- Closes the open underside of a motor driver housing on a robot's flank, above the lower run of its track.
- Datum: middle of the housing's edge at the hull; x along the hull, y outward.
- Housing underside: flat, with corners at (±206, 0), (±206, 14) and (±130, 86) mm.
- Threads in it: M3, 8 mm deep, at (±40, 4), (±165, 4), (0, 83) and (±120, 83).
- The joint is laid in a non-setting sealant. The drivers hang from the housing's roof, so the closure carries none of them.
- Thrown mud, small stones and splashed water reach it from below.
- Opened only in the workshop.
- 20 needed a year.

Nothing hangs on this piece; it has to keep water out and take a thrown stone. A flat sheet does that, so it is laser cut from 5052, which stands up to wet mud, and painted.

The outline follows the housing's edge exactly. A lip would catch mud, and a smaller plate would uncover the narrow rim in which the screws sit, 3 to 4 mm from the edge. The thickness is 1.5 mm: the screws stand up to 125 mm apart, and the sheet has to press the sealant between them without a fold or a rib.

Seven 3.4 mm holes clear the M3 screws and let all of them find their threads.

The part in CadQuery (millimetres):

```python
"""Pod cover."""

import cadquery as cq

HALF = 166
POD_S = 252
POD_HALF = 206
POD_NOSE = 130
POD_PLAN = [(-POD_HALF, 0), (POD_HALF, 0), (POD_HALF, 14), (POD_NOSE, POD_S - HALF), (-POD_NOSE, POD_S - HALF), (-POD_HALF, 14)]
POD_COVER_SCREWS = [*[(x, 4) for x in (-165, -40, 40, 165)], *[(x, POD_S - HALF - 3) for x in (-120, 0, 120)]]
CLEAR = {3: 3.4, 4: 4.5, 5: 5.5, 6: 6.6, 8: 9}

cover = (
    cq.Workplane("XY")
    .polyline(POD_PLAN)
    .close()
    .extrude(1.5)
    .cut(cq.Workplane("XY").pushPoints(POD_COVER_SCREWS).circle(CLEAR[3] / 2).extrude(1.5))
)

result = cover
```
